Our piston sits on a 35 mm rod in a 50 mm barrel. At one end its thrust goes into a split collar that lies in a groove of the rod: 38.8 mm outside, 3 mm thick, right beside the piston's flat end face. We need a ring that slides over the rod after the collar is laid in, and stops its halves from falling out.

From the piston's end face, a retaining ring on the rod begins at 6.9 mm. The new ring must fit between the two. It also carries a split PTFE wear ring, 50 x 45 x 4 mm, next to the piston.

At the end of the stroke the cylinder's gland, open in the middle to 42 mm, runs against this ring and presses it on the piston with up to 14 kN. None of that may reach the collar through it. It works in hydraulic oil. Annual need: 800.

Everything here is round and concentric, so the ring is turned from C45 and left bare, as it lives in oil. It is 6.4 mm long, which leaves 0.5 mm to the retaining ring.

A 39 mm recess surrounds the collar with 0.1 mm of play, so the halves cannot leave their groove. It is 3.4 mm deep for a 3 mm collar, so the ring meets the piston's face and does not pinch the collar. Behind it, a 3 mm web with a 35 mm bore sits on the rod.

Outside, the first 4 mm are 45 mm in diameter and seat the wear ring, with the piston as the second wall of its groove. The remaining 2.4 mm are 49.4 mm in diameter, 0.3 mm clear of the barrel all round, and give the gland a face to stop on.

That stop's force passes through the wall round the recess. At its chamfered mouth 334 mm² are left: 14,000/334 = 42 N/mm².

The part in FreeCAD (millimetres):

```python
"""Piston keeper. It traps the split collar and carries a wear ring.
z = 0 is the middle of piston and keeper together, which are 22 long; the piston's end face is at z = -4.6, and the keeper runs from there to z = -11."""

import FreeCAD as App
import Part
from FreeCAD import Vector

ROD_D = 35
EDGE = 0.5
BARREL_BORE = 50  # H8
PISTON_L, PISTON_BORE, PISTON_PLAY = 22, ROD_D, 0.6
WEAR_ROOT = 45
WEAR_W = 4
WEAR_AT = 6.6
SPLIT_D = 39
SPLIT_T = 3
SPLIT_ROOM = 0.4
KEEPER_AT = WEAR_W / 2 - WEAR_AT
SPLIT_GROOVE = SPLIT_T + SPLIT_ROOM


def peg(d, start, end):
    return Part.makeCylinder(d / 2, end - start, Vector(0, 0, start))


def rims(piece, *places):
    """The round edges of a piece, each given by its diameter and height."""
    circles = [edge for edge in piece.Edges if isinstance(edge.Curve, Part.Circle)]
    return [edge for edge in circles for d, z in places if abs(2 * edge.Curve.Radius - d) + abs(edge.Curve.Center.z - z) < 0.001]


d, end = BARREL_BORE - PISTON_PLAY, -PISTON_L / 2
keeper = peg(d, end, KEEPER_AT - WEAR_W)
keeper = keeper.fuse(peg(WEAR_ROOT, end, KEEPER_AT)).removeSplitter()
keeper = keeper.cut(peg(PISTON_BORE, end, KEEPER_AT))
keeper = keeper.cut(peg(SPLIT_D, KEEPER_AT - SPLIT_GROOVE, KEEPER_AT))
keeper = keeper.makeChamfer(EDGE, rims(keeper, (d, end), (SPLIT_D, KEEPER_AT)))

result = keeper
Part.show(result)
```
